A motor's front ball bearing sits in a pocket that is open toward the rear. This part keeps the outer ring on the pocket's floor. The datum is the bearing's rear face and axis.

- Outer ring: 35 mm across, with a flat face from 29.75 to 34.1 mm. It stands 0.15 mm proud of the metal round it.
- The inner ring, 21.4 mm across, and the seal must stay untouched.
- Three M3 threads in the surrounding metal, on a 21.25 mm radius, 120° apart. Button heads are 5.7 mm across and 1.65 mm high.
- Thrust toward the rear: 90 N, without counting on any spring preload.
- Room: a 52.5 mm bore, and 4 mm behind the datum, screw heads included.
- Closed, dry space inside a warm motor.
- 20,000 a year.

A flat ring does the whole job, so it is pierced and blanked from DC01 in one stroke of a compound die, then zinc plated. Being round, it fits whichever hole meets whichever screw.

The 30.5 mm bore lets it press on the outer ring only and clears the seal. The ring stands 0.15 mm proud, so the plate touches the bearing before the metal round it, and the screws turn that gap into clamping force. Thrust adds just 90 / 3 = 30 N to each screw.

At 1.5 mm thick, with 1.65 mm heads, it takes 3.15 of the 4 mm behind the bearing. The 51 mm outside leaves 0.75 mm to the bore all round, and 2.55 mm of metal outside each 3.4 mm screw hole.

CAD program (CadQuery, mm):

```python
"""Bearing plate. Clamps the front bearing's outer ring to the floor of its seat"""

import cadquery as cq

M3_CLEAR = 3.4
CLAMP_D = 51
CLAMP_BORE = 30.5
CLAMP_T = 1.5
CLAMP_R = 21.25
CLAMP_ANGLES = (0, 120, 240)

result = (
    cq.Workplane("XY")
    .circle(CLAMP_D / 2)
    .circle(CLAMP_BORE / 2)
    .extrude(CLAMP_T)
    .faces(">Z")
    .workplane(origin=(0, 0, CLAMP_T))
    .polarArray(CLAMP_R, CLAMP_ANGLES[0], 360, len(CLAMP_ANGLES))
    .hole(M3_CLEAR)
)
```
